Two slotted aluminium rails, each 30 x 30 mm, lie side by side on a rover's deck with their tops level. The rear one steadies a work light. This part keeps the two from parting when the rover is jolted.

Origin: the front rail's front top edge.
- The front rail's front face has a slot whose middle is 15 mm below the origin.
- The rear rail's top has a slot whose middle is 45 mm behind it.
- Both slots run along the rails and take M6 nuts.
- The rails' corners have a 2 mm radius.
- The jolt pulls the rails apart with up to 50 N.
- Hands pass here often; it is outdoors.
- It must go on and off from above and in front, with the rails in place.

We make ten a year.

The rails' free faces are the front and the top, so an angle over the front edge reaches both slots. It is cut from 2 mm 5052 aluminium sheet and bent once. An inside radius of 2 mm matches the rail's corner, so both legs lie flat.

The top leg reaches 58 mm back, across the joint and past the rear rail's slot. The front leg ends 29 mm down, just short of the rail's lower edge. Each has one 6.6 mm hole, at 45 mm and 15 mm, for an M6 screw into a slot nut. The two screws lie at right angles, so each leg also stops the other from slipping.

The pull of 50 N acts 16 mm from the front screw and bends the angle with 0.8 N m. Across the 42 mm width, less the screw's hole, that is 34 MPa, which 2 mm sheet carries easily.

Hands pass here often, and square corners or edges left as cut could cut them. So the four corners at the ends of the legs are rounded to 3 mm, and the outer edges are broken by 0.5 mm all round. The inner edges lie against the rails.

The part in CadQuery (millimetres):

```python
"""Rail clamp. Over the front rail's front top edge, which is its origin."""

import cadquery as cq

SHEET = 2
BEND_R = 2
CLEAR = {3: 3.4, 4: 4.5, 5: 5.5, 6: 6.6, 8: 9}  # ISO 273 medium
PROFILE = 30
CLAMP_W, CLAMP_LEGS = 42, (58, 30)
CLAMP_R, CLAMP_BREAK = 3, 0.5  # corners and outer edges, blunt for passing hands

clamp = (
    cq.Workplane("YZ")
    .moveTo(0, 1 - CLAMP_LEGS[1])
    .lineTo(-SHEET, 1 - CLAMP_LEGS[1])
    .lineTo(-SHEET, -BEND_R)
    .tangentArcPoint((BEND_R, SHEET), relative=False)
    .lineTo(CLAMP_LEGS[0], SHEET)
    .lineTo(CLAMP_LEGS[0], 0)
    .lineTo(BEND_R, 0)
    .tangentArcPoint((0, -BEND_R), relative=False)
    .close()
    .extrude(CLAMP_W / 2, both=True)
)
clamp = clamp.edges("(|Y and <Z) or (|Z and >Y)").fillet(CLAMP_R)  # the corners at the legs' ends
clamp = clamp.faces(">Y").edges(">Z").chamfer(CLAMP_BREAK)  # from this edge it runs on round the whole outside
clamp = (
    clamp
    .copyWorkplane(cq.Workplane("XZ", origin=(0, -SHEET, 0)))
    .pushPoints([(0, -PROFILE / 2)])
    .hole(CLEAR[6], SHEET)
    .copyWorkplane(cq.Workplane("XY", origin=(0, 0, SHEET)))
    .pushPoints([(0, 1.5 * PROFILE)])
    .hole(CLEAR[6], SHEET)
)

result = clamp
```
